- Centres a drone motor's turning bell and propeller hub in two ball bearings, and holds them against lift.
- Datum: lower face of the lower bearing; z up.
- Bearings: 12 x 24 x 6 mm, at 0 to 6 and 24 to 30 mm, with a loose spacer between their inner rings.
- Below: a 15 mm washer and an M5 screw.
- Bell: flat roof 2 mm thick, underside at 36 mm, with a 12 mm centre bore.
- Hub: on the roof, with a 12.1 mm bore 4 mm deep.
- Four M3 screws on a ±11 mm square come down through hub and roof.
- Copper windings start 27 mm from the axis.
- Lift 137 N at up to 3840 rpm. Drive torque passes from bell to hub directly.
- Damp air, -20 to 50 °C; 600 a year.

Since the drive torque bypasses the shaft, its work is to run true and carry lift. I turn it from 303 stainless, which cuts well and resists damp, and grind only the 12 mm journal.

The journal ends 0.3 mm inside the lower bearing's face. The washer therefore bears on the inner ring and clamps rings and spacer against a 15 mm shoulder at 30 mm. Lift of 137 N on the M5 screw is about 10 MPa.

A flange 38 mm across and 3.5 mm thick backs the bell's roof and holds the four M3 threads, clear of the windings. Above it a 12.04 mm pilot presses into the bell and stands up 3.5 mm to centre the hub, so both share one axis.

The core is bored 4.2 mm right through, opened for M5 over the lowest 12 mm.

The part in CadQuery (millimetres):

```python
"""Motor shaft. Here z = 0 lies 3 mm above the lower face of the lower bearing."""

import cadquery as cq

CORNERS = [(-1, -1), (1, -1), (1, 1), (-1, 1)]
BASE_WEB = 3
BEARING = (12, 24, 6)
BEARING_ZS = [-BASE_WEB, 21]
TUBE_TOP = BEARING_ZS[1] + BEARING[2]
BELL_TOP = 35
BELL_T = 2
FLANGE_D, FLANGE_T, PILOT_H = 38, 3.5, 4
HUB_SCREW = 11


def turned(profile):
    """A body of revolution about z from its (radius, z) corners."""
    return cq.Workplane("XZ").polyline(profile).close().revolve(360, (0, 0, 0), (0, 1, 0))


def hub_screws():
    return [(sx * HUB_SCREW, sy * HUB_SCREW) for sx, sy in CORNERS]


def motor_shaft_profile():
    r, roof, end, top = BEARING[0] / 2, BELL_TOP - BELL_T, BEARING_ZS[0] + 0.3, BELL_TOP + PILOT_H - 0.5
    return [(2.5, end), (r - 0.4, end), (r, end + 0.4), (r, TUBE_TOP), (7.5, TUBE_TOP), (7.5, roof - FLANGE_T), (FLANGE_D / 2, roof - FLANGE_T), (FLANGE_D / 2, roof),
            (r + 0.02, roof), (r + 0.02, top - 0.5), (r - 0.5, top), (2.1, top), (2.1, end + 12), (2.5, end + 12)]


blank = turned(motor_shaft_profile())
screw_holes = cq.Workplane("XY").pushPoints(hub_screws()).circle(1.5).extrude(BELL_TOP)
shaft = blank.cut(screw_holes)

result = shaft
```
